In a drone's camera gimbal, this link hangs on the roll motor and carries the pitch motor. Datum: centre of the roll rotor's face, z along the roll axis toward that motor, x sideways; mm.

- Roll rotor: 36 across, an 11 mm shaft flange 1 mm proud, M2 threads on a 22 circle at 35°, 175° and 285°.
- Pitch motor: 36 across, axis along x at z −78, stator face at x 46, motor inward. A 16 mm spigot and three M2 screws on a 22 circle, one toward −z. Its leads leave that face 12 mm from the axis, toward +z. Its 32 mm driver board stands 3.4 behind that face, with its angle sensor and soldered leads toward the motor.
- The camera head turns about the pitch axis and needs a 60 mm radius, out to x 41.5.
- A second arm supports the head's far side. It joins here between x −30 and −19, with M2.5 screws at (−25, ±6).
- A lead runs from the roll shaft to the driver board, and must be laid in, not threaded. Separate covers will close its way.
- 25 N at the head on landing; rain. 15,000 a year.

Stiffness matters more than strength here: 25 N at 78 mm from the roll motor is only 2 N m, but any flexing shows in the picture. A die-cast A380 bar, 28 mm wide and hollow, gives that at low weight, and forms both motor seats in one piece.

The first leg is 14 mm deep, so its underside stays 64 mm from the pitch axis. That clears the head and leaves room for a thin lid. The wire way is open along the underside and at the back of the second leg. The lead can be laid in there, and the die's cores draw out the same way.

The roll rotor bolts to a floor 1.8 mm thick. At the pitch seat, three bosses hold the driver board off the stator's face. The bar runs on past the roll axis as a stub that thins to a 3 mm lap, where the second arm is screwed on.

The part in CadQuery (millimetres):

```python
"""Camera yoke. Its bar runs on past the roll joint as a stub, with a lap for the second arm."""

import math
import cadquery as cq

WALL = 1.8
JOINT_D = 36
JOINT_PCD = 22
JOINT_LEADS = 12
BOARD_LIFT = 3.4
JOINT_OUTLET = -7.2
CUP_SCREWS = (70, 180, 290)
ROLL_SWING = (-90, 60)
ROLL_LEVEL = -90
REACH, DROP, WIDTH, LEG, BACK = 46, 78, 28, 14, 14.4
BEVEL, EDGE, STUB = 8, 5.5, 19
IDLE_JOINT, IDLE_LAP, IDLE_SCREWS = -30, 3, [(-25, -6), (-25, 6)]
COVER_T = 1.2
OUTER_BEND = 14
INNER_BEND = 6


def polar(radius, angle):
    return radius * math.cos(math.radians(angle)), radius * math.sin(math.radians(angle))


def blended(corners, half=20):
    """A plate across the arm with an outline of (x, z, radius), each corner with its own blend."""
    plate = cq.Workplane("XZ").polyline([corner[:2] for corner in corners]).close().extrude(half, both=True)
    for x, z, radius in corners:
        if radius:
            plate = plate.edges(cq.selectors.NearestToPointSelector((x, 0, z))).fillet(radius)
    return plate


def elbow_back(by=0):
    """The two bends of the elbow's outer line, moved inward by so much."""
    x, corner = REACH + BACK + COVER_T, BACK + LEG + BEVEL - 14.4
    shift = by * math.tan(math.radians(22.5))
    return [(x - corner - shift, -by, OUTER_BEND - by), (x - by, -corner - shift, OUTER_BEND - by)]


half, wall = WIDTH / 2, 1.5
bend = REACH - BEVEL

# Where the elbow's cover begins on the first leg, and on the pod
tip, seam = elbow_back()[0][0] - 3.5, elbow_back(EDGE + 0.2)[1][0]
screw_y, screw_z = half - EDGE - 1.6, 25 - DROP


def on_flank(edge):
    center = edge.Center()
    return abs(center.y) > half - 0.01 and center.x > IDLE_JOINT + 0.01 and center.z > 0.01 - DROP


# The elbow's bent bar, its back rounded over
bends = elbow_back()
bar = blended([(IDLE_JOINT, 0, 0), *bends, (bends[1][0], -DROP, 0), (IDLE_JOINT, -DROP, 0)], half)
bar = bar.edges().filter(on_flank).fillet(EDGE)

under = -LEG - COVER_T
bar = bar.cut(blended([
    (IDLE_JOINT - 1, under, 0),
    (bend + COVER_T, under, 3),
    (REACH, -LEG - BEVEL, INNER_BEND),
    (REACH, -DROP - 1, 0),
    (IDLE_JOINT - 1, -DROP - 1, 0),
]))
bar = (
    bar.edges()
    .filter(lambda e: on_flank(e) and e.Center().x < REACH + 0.01 and e.Center().z < under + 0.01)
    .fillet(1)
)

# All that belongs to the elbow's cover
foot = -DROP - 60
inner_bends = elbow_back(EDGE + 0.2)
behind_seam = blended([
    (0, 60, 0), (0, inner_bends[0][1], 0), *inner_bends,
    (seam, foot, 0), (seam + 60, foot, 0), (seam + 60, 60, 0),
]).intersect(
    cq.Workplane("XY").box(seam + 60 - tip, 50, 60 - foot, centered=(False, True, False)).translate((tip, 0, foot))
)

# The wire way in the first leg
way_start, way_end = wall - STUB, bend - 2
first_way = (
    cq.Workplane("XY", origin=((way_start + way_end) / 2, 0, -LEG))
    .rect(way_end - way_start, 2 * (half - wall))
    .extrude(LEG - WALL, taper=2)
    .faces(">Z").edges("|X").fillet(EDGE - WALL)
)

# The room in the second leg and pod, seen along the pod's axis
leg_section = (
    cq.Sketch()
    .push([(0, -DROP)]).circle(JOINT_D / 2 - 1.3)
    .reset()
    .push([(0, (-DROP - 1.4) / 2)]).rect(2 * (half - 1.3), DROP - 1.4)
    .reset()
    .clean()
    .vertices(">Y").fillet(EDGE - 1.3)
    .reset()
)
belly_x, belly_z, belly_bevel = REACH + WALL, WALL - LEG, BEVEL + 0.6 * WALL
second_way = (
    cq.Workplane(cq.Plane(origin=(seam + 0.5, 0, 0), xDir=(0, -1, 0), normal=(-1, 0, 0)))
    .placeSketch(leg_section)
    .extrude(seam + 0.5 - (bend - 6), taper=0.7)
    .intersect(
        cq.Workplane("XZ")
        .polyline([
            (belly_x, -DROP - 22), (belly_x, belly_z - belly_bevel), (belly_x - belly_bevel, belly_z),
            (0, belly_z), (0, 0), (seam + 1, 0), (seam + 1, -DROP - 22),
        ])
        .close()
        .extrude(20, both=True)
    )
    .cut(
        cq.Workplane("YZ", origin=(REACH + 1, (screw_y + half) / 2, screw_z))
        .slot2D(half - screw_y + 5, 5)
        .extrude(seam - REACH, taper=1)
    )
)

# A hollow arm from one joint's rotor (z = 0) to the next one's stator, its wire way open on two sides
bed_start, bed_end = IDLE_JOINT - 1, bend - 0.3
yoke = (
    bar.cut(behind_seam)
    .cut(  # the lid's bed
        cq.Workplane("XY", origin=((bed_start + bed_end) / 2, 0, -LEG - 2)).rect(bed_end - bed_start, 40).extrude(2)
    )
    .union(cq.Workplane("XY", origin=(0, 0, -LEG)).circle(JOINT_D / 2).extrude(LEG))
    .union(cq.Workplane("YZ", origin=(REACH, 0, -DROP)).circle(JOINT_D / 2).extrude(seam - REACH))
    .cut(cq.Workplane("XY", origin=(0, 0, -LEG)).circle(JOINT_D / 2 - wall).extrude(LEG - WALL, taper=2))
    .cut(first_way)
    .cut(second_way)
    .cut(cq.Workplane("YZ", origin=(seam - 5.5, screw_y, screw_z)).circle(1).extrude(5.5))
)

# The rotor's seat, turned so that its end stops lie evenly about mid-swing
cup_turn = -ROLL_LEVEL - sum(ROLL_SWING) / 2
cup_screws = [polar(JOINT_PCD / 2, cup_turn + angle) for angle in CUP_SCREWS]
yoke = (
    yoke.cut(cq.Workplane("XY", origin=(0, 0, -2.5)).circle(11.1 / 2).extrude(2.5))
    .cut(cq.Workplane("XY", origin=(0, 0, -2.5)).pushPoints(cup_screws).circle(1.25).extrude(2.5))
)

# The stator's seat, z into the pod, x toward the bend, with the driver board's bosses
JOINT_SCREWS = [polar(JOINT_PCD / 2, angle) for angle in (60, 180, 300)]
seat = cq.Plane(origin=(REACH, 0, -DROP), xDir=(0, 0, 1), normal=(1, 0, 0))
yoke = (
    yoke.union(
        cq.Workplane(seat).workplane(offset=1).pushPoints(JOINT_SCREWS).circle(2.4).extrude(BOARD_LIFT - 1)
    )
    .cut(cq.Workplane(seat).circle(16.1 / 2).extrude(3))
    .cut(cq.Workplane(seat).center(JOINT_LEADS / 2, 0).slot2D(JOINT_LEADS + 5.5, 5.5).extrude(3))
    .cut(cq.Workplane(seat).center(0, 7.5 / 2).slot2D(7.5 + 4, 4, 90).extrude(3))  # clears the angle sensor
    .cut(  # clears the outermost soldered leads
        cq.Workplane(seat).pushPoints([(JOINT_OUTLET, y) for y in (-4, 4)]).circle(1.7).extrude(3)
    )
    .cut(cq.Workplane(seat).pushPoints(JOINT_SCREWS).circle(1.25).extrude(BOARD_LIFT))
)

# The stub's lap for the second arm
lap_start, lap_end = IDLE_JOINT - 2, 0.3 - STUB
yoke = (
    yoke.cut(
        cq.Workplane("XY", origin=((lap_start + lap_end) / 2, 0, -LEG))
        .rect(lap_end - lap_start, 40)
        .extrude(LEG - IDLE_LAP, taper=1.5)
    )
    .cut(cq.Workplane("XY", origin=(0, 0, -IDLE_LAP)).pushPoints(IDLE_SCREWS).circle(1.45).extrude(IDLE_LAP))
)

result = yoke
```
